The height slide of a welding torch runs in a column and is moved by a hand screw. This part is the moving block. Datum: the screw's axis; x points out of the column, y rearward.
- Screw: M8 x 1, steel. Its lower bearing is bored 0.4 mm over size, so that the screw can follow the block.
- Two 6 mm ground steel rods, parallel to it, at y ±11. Their spacing may vary by 0.1 mm.
- The column's opening is 33 mm wide and 68 mm high; its floor is at x -14. Travel of at least 30 mm is needed, stopping on the opening's ends.
- The reach slide bolts to a vertical face at x 15, by two M4 screws at y -4, 12.5 mm below and 13.5 mm above mid-height. It covers the face forward of y 2, with a 3.4 mm hole for a key at y -11, 7.5 mm below mid-height.
- Load: 25 N, hanging 200 mm in front of the rods. It must not creep down or rattle, and play must be adjustable from the x 15 side.
- Dust, spatter and little oil. 200 a year.

I make the block its own nut. Brass C360 runs well on steel with little oil and cuts cleanly, so thread and rod bores can go straight into one milled piece with no inserts. A pitch of 1 mm on an M8 thread is too flat to creep under 25 N.

Two close bores would bind if the rods' spacing varied. So only the rear one is close, at 6.03 mm, and it alone guides. The front bore is 6.4 mm, and just stops the block from turning.

The load makes 5 N m, which the rear rod takes as a couple over the block's height, so height matters. At 35 mm the couple is about 150 N at each end, and the 68 mm opening leaves 33 mm of travel. The width of 32 mm clears the column by 0.5 mm at each side.

Three M4 holes run from the x 15 face into the rod bores, two to the rear rod and one to the front. Nylon-tipped set screws in them take up the play.

The part in build123d (millimetres):

```python
"""Carriage. It is its own nut; its origin lies on the screw. The front rod bears on the back of its wider bore, where the gib holds it."""

from build123d import *

LEAD_D = 8
HEIGHT_ROD = 6
HEIGHT_ROD_Y = 11
FLOAT = 0.4  # the rear rod alone guides; the front rod's bore and the screw's lower bearing are so much wider
CARRIAGE_H, CARRIAGE_W, CARRIAGE_BACK, CARRIAGE_FACE = 35, 32, 6.5, 15
CARRIAGE_SCREWS = [(-4, -12.5), (-4, 13.5)]  # y and z from the carriage's middle, as are the gibs
HEIGHT_GIBS = [(HEIGHT_ROD_Y, -12.5), (HEIGHT_ROD_Y, 12.5), (-HEIGHT_ROD_Y, -7.5)]  # nylon-tipped screws take up this slide's play
THREAD_PITCH = {3: 0.5, 4: 0.7, 5: 0.8, 6: 1, 8: 1.25}
LEAD_IN = 0.4
DOWN = (Align.CENTER, Align.CENTER, Align.MAX)
PX = (1, 0, 0)
PZ = (0, 0, 1)


def facing(way, *points):
    """Places at these points whose z points along way."""
    return [Location(Plane(point, z_dir=way)) for point in points]


def drilled(places, d, depth, lead=0.0):
    with Locations(*places):
        Cylinder(d / 2, depth, align=DOWN, mode=Mode.SUBTRACT)
        if lead:
            Cone(d / 2, d / 2 + lead, lead, align=DOWN, mode=Mode.SUBTRACT)


def tapped(places, d, depth):
    """A blind thread, drilled three pitches deeper."""
    drilled(places, d, depth)
    drilled(places, round(d - THREAD_PITCH[d], 1), depth + 3 * THREAD_PITCH[d])


top = CARRIAGE_H / 2
with BuildPart() as carriage:
    with BuildSketch(Plane.YZ.offset(-CARRIAGE_BACK)):
        RectangleRounded(CARRIAGE_W, CARRIAGE_H, 3)
    extrude(amount=CARRIAGE_BACK + CARRIAGE_FACE)
    drilled(facing(PZ, (0, HEIGHT_ROD_Y, top)), HEIGHT_ROD + 0.03, CARRIAGE_H, LEAD_IN)
    drilled(facing(PZ, (FLOAT / 2 - 0.02, -HEIGHT_ROD_Y, top)), HEIGHT_ROD + FLOAT, CARRIAGE_H, LEAD_IN)
    drilled(facing(PZ, (0, 0, top)), LEAD_D, CARRIAGE_H)  # M8 x 1
    tapped(facing(PX, *[(CARRIAGE_FACE, y, z) for y, z in CARRIAGE_SCREWS]), 4, 8.1)
    drilled(facing(PX, *[(CARRIAGE_FACE, y, z) for y, z in HEIGHT_GIBS]), 4, CARRIAGE_FACE - 1)

result = carriage.part
```
